- Covers the rear half of the coupling and brake disc between a mill's motor and reducer, where fitters reach in.
- Datum: the shaft's axis, and the reducer's mounting faces at 0. The motor's shoulder is at 220 mm.
- Inside, a 315 mm disc turns at 1470 rpm, with its middle at 58 mm. Each stop heats it.
- Reducer: two M8 threads on a 400 mm circle, 45° above and below the horizontal. Its foot juts out 45 mm, with its top 180 mm below the axis.
- The front half of the guard is half an octagon, 350 mm across flats. It ends on the vertical plane through the axis, with flanges that reach 203 mm above and below it. Their 6.6 mm holes lie at 191 mm from the axis and 189 mm from the reducer. The flanges start 48 mm from the reducer; nearer to it, the edges stop 4 mm short of that plane.
- Two end plates, 346 mm across flats, close the ends from inside.
- 60 a year.

The guard has to keep hands off a disc whose rim runs at 24 m/s (π × 0.315 m × 24.5/s), and still let its heat out. It is laser cut from 2 mm DC01 and folded, which needs no special tool at 60 a year.

Its section matches the front half. The inner faces lie 173 mm from the axis, so the disc has 15.5 mm of room. Twelve slots in the rear flat pass air, and at 6 mm wide they are too narrow for a finger.

Two tabs stand on the diagonal flats, where they clear the reducer's foot. Their 11 mm holes give the M8 bolts 1.5 mm of play all round, to centre the guard. An M8 head is only 13 mm across flats and hardly covers such a hole: with the guard 1.5 mm off centre, it misses the edge on one side by 0.5 mm (5.5 + 1.5 − 6.5). So each of these bolts has a washer 23 mm wide and 4 mm thick, and at 16 mm long it still reaches 10 mm into the reducer (16 − 4 − 2). The joining lips start 48 mm from the reducer, because the lower one reaches below the top of the foot, which ends at 45 mm. The shell is 219 mm long and stops 1 mm short of the motor's shoulder.

Between the reducer and the lips, the upper and lower flats run on to 0.5 mm from the joint, with a 2 mm relief cut before each lip. The front half's edges stop 4 mm short of the joint there. If this half's did too, the slit would be 8 mm wide, and a fingertip could enter it. Its end would be 18 mm from the disc's rim (√(17.5² + 4²)), and ISO 13857 asks for 20 mm behind such a slot. As it is, the slit is 4.5 mm wide, for which 10 mm is enough.

CAD program (CadQuery, mm):

```python
"""Rear brake guard."""

import math
import cadquery as cq

SIDES = (-1, 1)
REDUCER_X = 1220
REDUCER_W = 320
REDUCER_BOSS = 20
REDUCER_FACE = REDUCER_W / 2 + REDUCER_BOSS
MOTOR_X = 820
SHROUD_R = 175
SHROUD_CIRCLE = 400
SHROUD_TAB = (60, 42)
SHROUD_LIP, SHROUD_LIP_FROM, SHROUD_SCREW = 28, 48, (SHROUD_R + 16, 30)  # where the halves are screwed together
SHROUD_EDGE, SHROUD_RELIEF = 0.5, 2  # from the joint to the edges beside the reducer, and the cut before each lip
SHROUD_X = REDUCER_X - REDUCER_FACE
SHROUD_L = SHROUD_X - MOTOR_X - 1
SHEET = 2
BEND_R = 2
CLEAR = {4: 4.5, 5: 5.5, 6: 6.6, 8: 9, 10: 11, 12: 13.5, 16: 17.5, 20: 22}


def half_octagon(r):
    side = r * math.tan(math.pi / 8)
    return [(side, -r), (r, -side), (r, side), (side, r)]


def half_drum(r, corner_r):
    """A solid half octagon with rounded corners, from the first bend up."""
    bend = SHEET + BEND_R
    return (
        cq.Workplane("XY", origin=(0, 0, bend))
        .polyline([(bend, -r), *half_octagon(r), (bend, r)])
        .close()
        .extrude(SHROUD_L - bend)
        .edges("|Z")
        .edges("not <X")
        .fillet(corner_r)
    )


def folded(plane, x, y, width, height):
    """The section of a sheet bent square, with its outer corner at (x, y)."""
    bend = SHEET + BEND_R
    outer = bend * (1 - math.sqrt(0.5))
    inner = bend - BEND_R * math.sqrt(0.5)
    return (
        plane.moveTo(x + bend, y)
        .lineTo(x + width, y)
        .lineTo(x + width, y + SHEET)
        .lineTo(x + bend, y + SHEET)
        .threePointArc((x + inner, y + inner), (x + SHEET, y + bend))
        .lineTo(x + SHEET, y + height)
        .lineTo(x, y + height)
        .lineTo(x, y + bend)
        .threePointArc((x + outer, y + outer), (x + bend, y))
        .close()
    )


# The +x half of a coupling's guard, which stands on the reducer at z = 0
inside = SHROUD_R - SHEET
guard = half_drum(SHROUD_R, BEND_R + SHEET).cut(half_drum(inside, BEND_R))

# Lips along the open edges
lip = folded(
    cq.Workplane("XY", origin=(0, 0, SHROUD_LIP_FROM)), 0, inside, 10, SHEET + SHROUD_LIP
).extrude(SHROUD_L - SHROUD_LIP_FROM)
guard = guard.union(lip).union(lip.mirror("XZ"))

# Between the reducer and the lips the flats run on toward the joint, to keep fingertips out
bend = SHEET + BEND_R
run_on = (
    cq.Workplane("XY", origin=(SHROUD_EDGE, inside, bend))
    .rect(10 - SHROUD_EDGE, SHEET, centered=False)
    .extrude(SHROUD_LIP_FROM - SHROUD_RELIEF - bend)
)
guard = guard.union(run_on).union(run_on.mirror("XZ"))

# Tabs on z = 0, bent outward from the slanting walls
tab_w, tab_reach = SHROUD_TAB
tab = folded(cq.Workplane("XZ"), inside, 0, SHEET + tab_reach, 10).extrude(tab_w / 2, both=True)
for turn in (-45, 45):
    guard = guard.union(tab.rotate((0, 0, 0), (0, 0, 1), turn))

foot = SHROUD_CIRCLE / 2 * math.sqrt(0.5)
foot_holes = (
    cq.Workplane("XY")
    .pushPoints([(foot, s * foot) for s in SIDES])
    .circle(CLEAR[10] / 2)  # for M8 with washers 23 wide, with play to centre it
    .extrude(SHEET)
)
lip_holes = (
    cq.Workplane("YZ")
    .pushPoints([(s * SHROUD_SCREW[0], SHROUD_L - SHROUD_SCREW[1]) for s in SIDES])
    .circle(CLEAR[6] / 2)
    .extrude(SHEET)
)

# A field of slots too narrow for a finger
vents = (
    cq.Workplane("YZ", origin=(inside, 0, SHROUD_L / 2))
    .rarray(18, 100, 6, 2)
    .slot2D(80, 6, 90)
    .extrude(SHEET)
)

result = guard.cut(foot_holes).cut(lip_holes).cut(vents)
```
